A drone's arm folds by up to 143°, and its power lead runs through the joint. On the fixed side we need a support that keeps the lead off all metal and stops it from kinking.

Datum: the joint's face, on the bore's axis. The bore is 23 mm and runs inwards. A rubber bung, whose front is 30 mm in, holds the lead on the axis. From there the lead is flat, 3 mm thick and 8 wide, and should not bend tighter than 3.5 times its thickness at mid-depth. The hinge pin is 27 mm below the axis, and the arm swings to that side. The moving half's nose enters 2 mm into the bore.

A round notch, 3 mm in diameter and centred on the bore's lowest line, runs 12 mm in from the face. A plug of 10.2 × 5.2 mm must pass with the support in place. Six per aircraft, 600 a year.

The lead has to roll over something round as the arm swings down. I make a plug for the bore, 22.8 mm across, with an open channel whose floor rises into a saddle of 10 mm radius. The lead's middle then bends at 11.5 mm, or 3.8 times its thickness.

The saddle's crest lies 4.5 mm above the axis. Over it the bore leaves 5.8 mm at the plug's width, so the 5.2 mm plug has 0.6 mm to spare. Sintering can be out by 0.2 mm or more. With the crest 0.5 mm higher, the plug would have only 0.1 mm, and some guides would block it. The channel is 11 mm wide for the 8 mm lead.

The guide starts at the bung and ends 2.5 mm inside the face, 0.5 mm short of the moving nose. A 2.8 mm rib fits the notch. It keeps the saddle upright and stops on the notch's end, so the guide cannot be pushed in too far.

It is laser-sintered in PA12, lying on its side so the saddle has no layer steps, then tumbled smooth to spare the lead.

The model, in CadQuery:

```python
"""Root cable guide."""

import cadquery as cq

LEAD_IN = 0.5
BUNG_T = 5
BUNG_X = -35
FLAT_LEAD = (3, 8)  # the lead's thickness and width: its cores lie side by side in a flat sleeve
KNUCKLE_BORE = 23
KNUCKLE_ROOM = 30
CONE_H = 2
SADDLE_R, SADDLE_Z, SADDLE_W, SADDLE_GAP = 10, -5.5, FLAT_LEAD[1] + 3, 0.5
ROOT_SADDLE = -CONE_H - SADDLE_GAP - SADDLE_R
GUIDE_PLAY = 0.2
GUIDE_KEY = 3
GUIDE_KEY_END = -12


def guide_key(d, start, end):
    """A cable guide's rib, or its notch, on the hinge's side of a knuckle's bore."""
    return cq.Workplane("YZ", origin=(start, 0, -KNUCKLE_BORE / 2)).circle(d / 2).extrude(end - start)


def cable_saddle(d, back, front, saddle_x, rib):
    """A plug for a knuckle's bore, with an open channel whose floor is the saddle; an XT30 passes over it."""
    plug = (
        cq.Workplane("YZ", origin=(back, 0, 0))
        .circle(d / 2)
        .extrude(front - back)
        .faces("<X")
        .edges()
        .chamfer(LEAD_IN)
    )
    channel = (
        cq.Workplane("XZ", origin=(saddle_x, 0, SADDLE_Z))
        .moveTo(-2 * SADDLE_R, 0)
        .lineTo(-SADDLE_R, 0)
        .threePointArc((0, SADDLE_R), (SADDLE_R, 0))
        .lineTo(2 * SADDLE_R, 0)
        .lineTo(2 * SADDLE_R, KNUCKLE_ROOM)
        .lineTo(-2 * SADDLE_R, KNUCKLE_ROOM)
        .close()
        .extrude(SADDLE_W / 2, both=True)
    )
    return plug.cut(channel).union(guide_key(GUIDE_KEY - GUIDE_PLAY, *rib))


d, back, front = KNUCKLE_BORE - GUIDE_PLAY, BUNG_X + BUNG_T, ROOT_SADDLE + SADDLE_R

result = cable_saddle(d, back, front, ROOT_SADDLE, (GUIDE_KEY_END, front))
```
